- A swivelling joint between the hand lever and the pull link that lock a drone's folding arm.
- Lever: two aluminium prongs with an 8 mm gap between them, 28 mm over their outsides. A hole of 8.1 mm runs through both.
- Link: a rod with an M5 × 0.5 male thread, which enters the middle of the gap at right angles to the hole. Turning the rod sets the lock.
- Pull along the link: up to 930 N.
- It turns in the lever by about 100° at each opening, by hand, a few times a day.
- Nothing may stand out of the lever's sides, where fingers go.
- Outdoors, with chemical mist and rinsing. 16,000 needed a year.

A barrel nut answers this: a round pin that turns in the lever and carries the link's thread across its middle. It needs only sawing, cross-drilling and tapping from 8 mm bar.

It is 27 mm long in a 28 mm lever, so both ends sit half a millimetre inside. Each prong holds 9.5 mm of it, and 930 N bears with 930 / (2 × 8 × 9.5) = 6 MPa.

The middle is the weak section, for the M5 hole leaves only two side segments, with a section modulus of about 8.7 mm³. With the prongs' reactions taken 2 mm inside their edges, and each half of the link's pull 1.25 mm off the middle, bending there is 465 × 4.75 = 2.2 N·m, or about 250 MPa. That leaves common aluminium no margin, so the pin is 420 stainless steel, which also resists the chemicals without a coat in the thread.

The part in FreeCAD (millimetres):

```python
"""Long cross pin."""

import FreeCAD as App
import Part
from FreeCAD import Vector

LINK_THREAD = 5
PIN_D = 8
PIN_LENGTHS = (18, 27)

ALONG_X = Vector(1, 0, 0)
long = PIN_LENGTHS[1]

pin = Part.makeCylinder(PIN_D / 2, long, Vector(0, 0, -long / 2))
pin.rotate(Vector(0, 0, 0), Vector(0, 0, 1), 90)
bore = Part.makeCylinder(LINK_THREAD / 2, 2 * PIN_D, Vector(-PIN_D, 0, 0), ALONG_X)

result = pin.cut(bore)
Part.show(result)
```
